We need 5,000 top cases a year for a steering servo: each closes the gear train and stops the output 82 degrees either side of neutral against 1.6 N m. With x from mid-length and heights from the underside, it meets a 40 by 20 mm body at 13.2, locates on a slot-shaped spigot 17.06 mm wide (centres x -10.5 and 10, top 14.4), takes four M2 screws on 34.6 by 15.6 mm that reach 17.1, and rests on mounts at 17.3 with 4.5 mm holes, open to the ends, on 48 by 10. It holds a 10 by 2.5 mm bearing (x -10.5, underside 22.8, 190 N sideways) with a 6 mm shaft through it, and flanged 3 mm bushes for pins reaching 24.6 (x 0) and 24.25 (x 8.4), faces at 22.8; inside turn a 16.6 mm wheel up to 20.4 with a 6.7 mm radius lug, 28 degrees wide and pointing to -x at neutral, up to 22.1 (x -10.5), a 13.9 mm wheel from 20.8 to 22.6 (x 0) and a 4.1 mm pinion up to 22.7 (x 8.4), and below these a 16.6 mm wheel up to 15.35 (x 0) and a 13.6 mm wheel up to 16.8 with a 9.6 mm hub up to 20.4 (x 8.4).

The outside follows what lies beneath it, so height is spent only where something needs it. Over the pins a plateau at 25.4 mm leaves 0.6 mm of skin above their holes. Over the bearing the relief for its inner ring already reaches 25.4, so a low boss adds a 0.5 mm roof. The shoulder at the output end stands at 23.2, half a millimetre above the other, because the stop track under it rises to 22.4.

The track's flat ends meet the lug over about 1.55 by 1.35 mm. A stall presses there with some 130 MPa, which aluminium 6061-T6 takes without yielding.

The part is milled from bar, inside first, so that bearing seat, bush seats and locating slot come from one clamping. Inside corners of the track have a 1.6 mm radius, outside the lug's reach. The M2 threads are 4.5 mm deep, and the screws use 3.9 of that. The ears are 2.2 mm thick, with 3.4 mm throats to their holes.

CAD program (build123d, mm):

```python
"""Top case."""

from math import copysign, pi, tan
from build123d import *

CASE_LENGTH, CASE_WIDTH = 40, 20
END_BOW_R, CORNER_R = 40, 1.5
UPPER_SEAM_Z = 13.2
OUTPUT_X = -10.5
MIDDLE_X = 0
END_X = 8.4
EAR_LENGTH, EAR_R, EAR_Z, EAR_TOP_Z = 52.2, 2, 17.3, 19.5
MOUNT_PITCH, MOUNT_D, MOUNT_THROAT = (48, 10), 4.5, 3.4  # standard servo mount
MOTOR_SHOULDER_Z, OUTPUT_SHOULDER_Z = 22.7, 23.2
PLATEAU_LENGTH, PLATEAU_Z, PLATEAU_CORNER, PLATEAU_CHAMFER = 24.2, 25.4, 1.2, 0.7
MOTOR_LOBE_X, MOTOR_LOBE_R, MOTOR_LOBE_BLEND = 7.6, 7, 3
OUTPUT_LOBE_R, OUTPUT_LOBE_BLEND, LEDGE = 6.8, 2.2, 0.7  # the ledge runs round the output end of the plateau
BOSS_D, BOSS_Z, SHAFT_HOLE_D = 11.9, 25.9, 6.2
GEAR_ROOM_R, GEAR_ROOM_Z = 8.55, 20.75
GEAR_ROOM_ENDS = (OUTPUT_X, 10)  # centres of its round ends
CEILING_Z, WHEEL_POCKET_R, PINION_POCKET_R, BEARING_WAY_D = 22.8, 7.3, 2.6, 10.3
STOP_TRACK_Z, STOP_ANGLE = 22.4, 82  # its flat ends stop the output's lug, so far from neutral
INSIDE_R = 1.6  # upright inside corners
SCREW_PITCH = (34.6, 15.6)
SCREW_D = 2
SCREW_THREAD_DEPTH = 4.5
SCREW_DRILL_D = 1.6
SCREW_DRILL_DEPTH = 5.8
BEARING_D = 10
BEARING_WIDTH = 2.5
RING_RELIEF_D = 8.6
RING_RELIEF = 0.1
UPPER_BEARING_Z = CEILING_Z
PIN_ROOM_Z = 24.8  # over the pins' upper ends
BUSH_D = 3
BUSH_FLANGE_D = 4
BUSH_FLANGE = 0.3
BUSH_DRILL_D, BUSH_REAM_DEPTH = 2.8, 1.5
RING_PRESS = 0.01
LEAD_IN = 0.2
LUG_HALF_ANGLE = 14
UP = (Align.CENTER, Align.CENTER, Align.MIN)
CASE_SCREWS = [(i * SCREW_PITCH[0] / 2, j * SCREW_PITCH[1] / 2) for i in (-1, 1) for j in (-1, 1)]
BEARING_SEAT_D = BEARING_D - RING_PRESS
LEDGE_Z = PLATEAU_Z - PLATEAU_CHAMFER


def level(z):
    return Plane.XY.offset(z)


def sector(r, half_angle):
    """A slice of a disc, to each side of -x."""
    with BuildSketch() as outline:
        with BuildLine():
            rim = CenterArc((0, 0), r, 180 - half_angle, 2 * half_angle)
            Polyline(rim @ 1, (0, 0), rim @ 0)
        make_face()
    return outline.sketch


def bowed_outline(length, width):
    """Straight sides, and ends that are concentric with those of the case."""
    with BuildSketch() as outline:
        Rectangle(length + 2, width)
        for end in (-1, 1):
            with Locations(Location((end * (CASE_LENGTH / 2 - END_BOW_R), 0, 0), 90)):
                Circle(END_BOW_R + (length - CASE_LENGTH) / 2, mode=Mode.INTERSECT)
    return outline.sketch


def case_outline(length=CASE_LENGTH, corner_r=CORNER_R):
    with BuildSketch() as outline:
        add(bowed_outline(length, CASE_WIDTH))
        fillet(outline.vertices(), corner_r)
    return outline.sketch


def ear_outline():
    with BuildSketch() as outline:
        add(case_outline(EAR_LENGTH, EAR_R))
        with GridLocations(*MOUNT_PITCH, 2, 2):
            Circle(MOUNT_D / 2, mode=Mode.SUBTRACT)
        with GridLocations(EAR_LENGTH, MOUNT_PITCH[1], 2, 2):
            Rectangle(EAR_LENGTH - MOUNT_PITCH[0], MOUNT_THROAT, mode=Mode.SUBTRACT)
    return outline.sketch


def plateau_outline(ledge=0):
    """With ledge, the part that stands above the ledge at the output end."""
    x, y, corner = PLATEAU_LENGTH / 2, CASE_WIDTH / 2, PLATEAU_CORNER + ledge * tan(pi / 8)
    half = [(x, y - PLATEAU_CORNER), (x - PLATEAU_CORNER, y), (ledge - x + corner, y), (ledge - x, y - corner)]
    with BuildSketch() as outline:
        Polygon(*half, *[(u, -v) for u, v in half[::-1]], align=None)
        with Locations(Location((MOTOR_LOBE_X, 0, 0), 180)):
            Circle(MOTOR_LOBE_R)
        with Locations((OUTPUT_X, 0)):
            Circle(OUTPUT_LOBE_R - ledge)
        for end, blend in ((1, MOTOR_LOBE_BLEND), (-1, OUTPUT_LOBE_BLEND + ledge)):
            fillet([v for v in outline.vertices() if abs(v.Y) < MOTOR_LOBE_R and v.X * end > 0], blend)
    return outline.sketch


def gear_room_outline(play=0):
    with BuildSketch() as outline:
        with Locations((sum(GEAR_ROOM_ENDS) / 2, 0)):
            SlotCenterToCenter(GEAR_ROOM_ENDS[1] - GEAR_ROOM_ENDS[0], 2 * (GEAR_ROOM_R - play))
    return outline.sketch


def stop_track_outline():
    """The way of the stop lug, over the output wheel."""
    with BuildSketch() as outline:
        with Locations((OUTPUT_X, 0)):
            add(sector(GEAR_ROOM_R, STOP_ANGLE + LUG_HALF_ANGLE))
        fillet([v for v in outline.vertices() if abs(v.Y) > 1], INSIDE_R)
    return outline.sketch


def ceiling_outline():
    """Pockets over the third wheel and the second pinion, and the way in for the upper bearing."""
    with BuildSketch() as outline:
        for x, r in ((OUTPUT_X, BEARING_WAY_D / 2), (MIDDLE_X, WHEEL_POCKET_R), (END_X, PINION_POCKET_R)):
            with Locations((x, 0)):
                Circle(r)
    return outline.sketch


def lead_in(x, y, z, d, way, size=LEAD_IN):
    """The chamfer at the mouth of a hole that runs up (way 1) or down (way -1) from z."""
    return Solid.make_cone(d / 2 + size, d / 2, size, Plane((x, y, z), z_dir=(0, 0, way)))


def rod(x, y, bottom, top, d):
    return Solid.make_cylinder(d / 2, top - bottom, Plane((x, y, bottom)))


def bush_seat(x, mouth, end, counterbore=(BUSH_FLANGE_D, BUSH_FLANGE)):
    """Milled with a flat end from the face at mouth to end, as a drill's point would pierce the skin; reamed for the bush and counterbored for its flange."""
    steps = ((BUSH_DRILL_D, abs(end - mouth)), (BUSH_D, BUSH_REAM_DEPTH), counterbore)
    return [rod(x, 0, *sorted((mouth, mouth + copysign(depth, end - mouth))), d) for d, depth in steps]


with BuildPart() as case:
    # Body, ears and the two shoulders
    with BuildSketch(level(UPPER_SEAM_Z)):
        add(case_outline())
    extrude(amount=OUTPUT_SHOULDER_Z - UPPER_SEAM_Z)
    with Locations((CASE_LENGTH / 2, 0, MOTOR_SHOULDER_Z)):
        Box(CASE_LENGTH, CASE_WIDTH, 1, align=UP, mode=Mode.SUBTRACT)
    with BuildSketch(level(EAR_Z)):
        add(ear_outline())
    extrude(amount=EAR_TOP_Z - EAR_Z)
    # Plateau, with a ledge round its output end and a chamfer along each side, and the boss
    for outline, top in ((plateau_outline(), LEDGE_Z), (plateau_outline(LEDGE), PLATEAU_Z)):
        with BuildSketch(level(MOTOR_SHOULDER_Z)):
            add(outline)
        extrude(amount=top - MOTOR_SHOULDER_Z)
    with BuildSketch(Plane.YZ):
        with Locations(*[(j * CASE_WIDTH / 2, PLATEAU_Z) for j in (-1, 1)]):
            RegularPolygon(PLATEAU_CHAMFER, 4)
    extrude(amount=PLATEAU_LENGTH / 2, both=True, mode=Mode.SUBTRACT)
    with Locations((OUTPUT_X, 0, PLATEAU_Z)):
        Cone(BOSS_D / 2, BOSS_D / 2 - (BOSS_Z - PLATEAU_Z), BOSS_Z - PLATEAU_Z, align=UP)
    # Gear room, with the stop track and the pockets in its roof
    for outline, top in ((gear_room_outline(), GEAR_ROOM_Z), (stop_track_outline(), STOP_TRACK_Z), (ceiling_outline(), CEILING_Z)):
        with BuildSketch(level(UPPER_SEAM_Z)):
            add(outline)
        extrude(amount=top - UPPER_SEAM_Z, mode=Mode.SUBTRACT)
    # Seat of the upper bearing, relieved over its inner ring
    seat_z = UPPER_BEARING_Z + BEARING_WIDTH
    for d, top in ((BEARING_SEAT_D, seat_z), (RING_RELIEF_D, seat_z + RING_RELIEF), (SHAFT_HOLE_D, BOSS_Z)):
        add(rod(OUTPUT_X, 0, CEILING_Z, top, d), mode=Mode.SUBTRACT)
    add(lead_in(OUTPUT_X, 0, CEILING_Z, BEARING_SEAT_D, 1, (BEARING_WAY_D - BEARING_D) / 2), mode=Mode.SUBTRACT)
    # Seats of the pins' upper bushes
    for x in (MIDDLE_X, END_X):
        add(bush_seat(x, CEILING_Z, PIN_ROOM_Z), mode=Mode.SUBTRACT)
    # M2 threads for the case screws
    for d, depth in ((SCREW_D, SCREW_THREAD_DEPTH), (SCREW_DRILL_D, SCREW_DRILL_DEPTH)):
        add([rod(x, y, UPPER_SEAM_Z, UPPER_SEAM_Z + depth, d) for x, y in CASE_SCREWS], mode=Mode.SUBTRACT)

result = case.part
```
